Needed: the housing for the power connector on the side of a 2 kW servo motor, 20,000 a year. Zero is the box's centre on the motor's sealing pad; x points to the shaft end, y across.

- The pad is flat, from x = −23 to +22.5 mm and 55 mm wide, with M3 threads at x = ±12, y = ±23.5 mm. A gasket lies on it.
- Three 2.3 mm leads rise from a window of 8 x 14 mm at x = −13.3, y = −6.5. An earth screw stands at x = −8, y = 10.5.
- A 4 mm wide key is pressed into the pad from x = 5 to 19 mm and must not work its way out.
- The receptacle faces away from the motor: flange 38 mm square, M3 screws 29.4 mm apart, back 28 mm across, solder cups 10 mm deep, gasket 0.8 mm. Its seat may stand up to 35 mm above the pad.
- Leads bend to 6.9 mm radius.
- Protection is IP65.

Each lead leaves its solder cup, turns sideways and turns down again, which takes two bends of 6.9 mm, or 13.8 mm. A box 24 mm high leaves 14.8 mm between its underside and the cups.

It is die-cast in A380, faced at both ends, drilled and tapped. The die parts at the underside, so the room inside tapers upward. That room is 35 x 31 mm and 15 mm high, with a 29.5 mm opening above it for the receptacle. The connector's blind screw holes end 1.5 mm above its roof, so no water can follow their threads inside.

The base is 44 x 54 mm and 3.5 mm thick. Scallops in the tower clear the four base screws, and a buttress stands between them on each side. At the front, a rib 7 mm wide reaches in to x = 15.5 mm. It covers the key's last 3.5 mm and keeps it in its seat.

The part in build123d (millimetres):

```python
"""Power box. z = 0 is its underside, which lies on the squeezed gasket, 0.8 mm above the pad."""

from functools import cache
from math import radians, tan
from build123d import *

PITCH = {2: 0.4, 3: 0.5, 4: 0.7, 5: 0.8, 6: 1.0}
CLEARANCE = {2: 2.4, 3: 3.4, 4: 4.5, 5: 5.5}
DRILL_POINT = 140
STOCK = 0.5  # on the machined faces of the die castings
BOX_L, BOX_W, BOX_BASE_T, BOX_R, BOX_H = 44, 54, 3.5, 4, 24
TOWER_FOOT, TOWER_TOP, TOWER_R, BOX_EDGE_R = (BOX_L - 0.4, 40.2), (39, 39), 2.5, 1
BOX_SCREWS = (24, 47)
SCALLOP_R = 5.5
BUTTRESS_W, BUTTRESS_FOOT, BUTTRESS_KNEE, BUTTRESS_H = 12.5, 23.5, 20.5, 9
ROOM_L, ROOM_W, ROOM_H, ROOM_R = 35, 31, 15, 4
KEY_CAP_W, KEY_CAP_X = 7, 15.5
SHELL_HOLES = 29.4
SHELL_THREAD = 6
SHELL_PORT = 29.5


def corners_of(length, width):
    return [(i * length / 2, j * width / 2) for i, j in ((1, 1), (-1, 1), (-1, -1), (1, -1))]


def half_section(points):
    """The face to revolve about z, from its (radius, z) corners."""
    with BuildSketch(Plane.XZ) as section:
        with BuildLine():
            Polyline(*points, close=True)
        make_face()
    return section.sketch


def rounded_outline(corners):
    """A face from corners (x, y) or (x, y, radius)."""
    with BuildSketch() as outline:
        with BuildLine():
            Polyline(*[c[:2] for c in corners], close=True)
        make_face()
        for radius in sorted({c[2] for c in corners if len(c) > 2}):
            spots = [Vector(c[:2]) for c in corners if c[2:] == (radius,)]
            fillet([v for v in outline.vertices() if any((Vector(v) - s).length < 1e-4 for s in spots)], radius)
    face = outline.face()
    return face if face.normal_at().Z > 0 else -face


def drill_tip(diameter):
    return diameter / 2 / tan(radians(DRILL_POINT / 2))


def tap_drill(size, thread):
    """Diameter and full depth of the hole under a blind thread."""
    return size - PITCH[size], thread + 2 * PITCH[size]


def blind_hole(diameter, depth):
    with BuildPart() as hole:
        revolve(half_section([(0, 0), (diameter / 2, 0), (diameter / 2, -depth), (0, -depth - drill_tip(diameter))]), Axis.Z)
    return hole.part


def tapped_hole(size, thread):
    with BuildPart() as hole:
        add(blind_hole(*tap_drill(size, thread)))
        Cylinder(size / 2, thread, align=TOP)
    return hole.part


TOP, FOOT = (Align.CENTER, Align.CENTER, Align.MAX), (Align.CENTER, Align.CENTER, Align.MIN)
SHELL_SCREWS = corners_of(SHELL_HOLES, SHELL_HOLES)


def room_corners(inset=0.0):
    """The room in the power box; a rib of its front wall reaches over the stator's key."""
    x, y, cap_x, cap_y = ROOM_L / 2 - inset, ROOM_W / 2 - inset, KEY_CAP_X - inset, KEY_CAP_W / 2 + inset
    side = [(cap_x, cap_y, 1), (x, cap_y + 2, 1), (x, y, ROOM_R - inset), (-x, y, ROOM_R - inset)]
    return side + [(u, -v, r) for u, v, r in side[::-1]]


def box_room():
    with BuildPart() as room:
        loft([Pos(0, 0, z) * rounded_outline(room_corners((z + STOCK) * tan(radians(2)))) for z in (-STOCK, ROOM_H)], ruled=True)
        with Locations((0, 0, ROOM_H)):
            Cone(SHELL_PORT / 2, SHELL_PORT / 2 - 0.4, BOX_H + STOCK - ROOM_H, align=FOOT)
    return room.part


@cache
def box_casting():
    """As it leaves the die, which parts at the underside of the base."""
    top = BOX_H + STOCK
    with BuildPart() as casting:
        with BuildSketch(Plane.XY.offset(-STOCK)):
            RectangleRounded(BOX_L, BOX_W, BOX_R)
        extrude(amount=BOX_BASE_T + STOCK, taper=2)
        fillet(casting.edges().group_by(Axis.Z)[-1], BOX_EDGE_R)
        for z, size in ((0, TOWER_FOOT), (top, TOWER_TOP)):  # the tower's end walls rise flush from the base
            with BuildSketch(Plane.XY.offset(z)):
                RectangleRounded(*size, TOWER_R)
        loft(ruled=True)
        with Locations(*[(x, y, BOX_BASE_T) for x, y in corners_of(*BOX_SCREWS)]):
            Cone(SCALLOP_R, SCALLOP_R + 0.6, top - BOX_BASE_T, align=FOOT, mode=Mode.SUBTRACT)
        for z, reach, width in ((BOX_BASE_T, BUTTRESS_FOOT, BUTTRESS_W + 0.2), (BUTTRESS_H, BUTTRESS_KNEE, BUTTRESS_W), (top, BUTTRESS_KNEE - 0.3, BUTTRESS_W - 0.6)):
            with BuildSketch(Plane.XY.offset(z)):
                Rectangle(width, 2 * reach)
        loft(ruled=True)
        add(box_room(), mode=Mode.SUBTRACT)
    return casting.part


with BuildPart() as box:
    add(box_casting())
    Box(2 * BOX_L, 2 * BOX_W, BOX_H, align=FOOT, mode=Mode.INTERSECT)
    with Locations(*[(x, y, BOX_BASE_T) for x, y in corners_of(*BOX_SCREWS)]):
        Hole(CLEARANCE[3] / 2, BOX_BASE_T)
    with Locations(*[(x, y, BOX_H) for x, y in SHELL_SCREWS]):
        add(tapped_hole(3, SHELL_THREAD), mode=Mode.SUBTRACT)

result = box.part
```
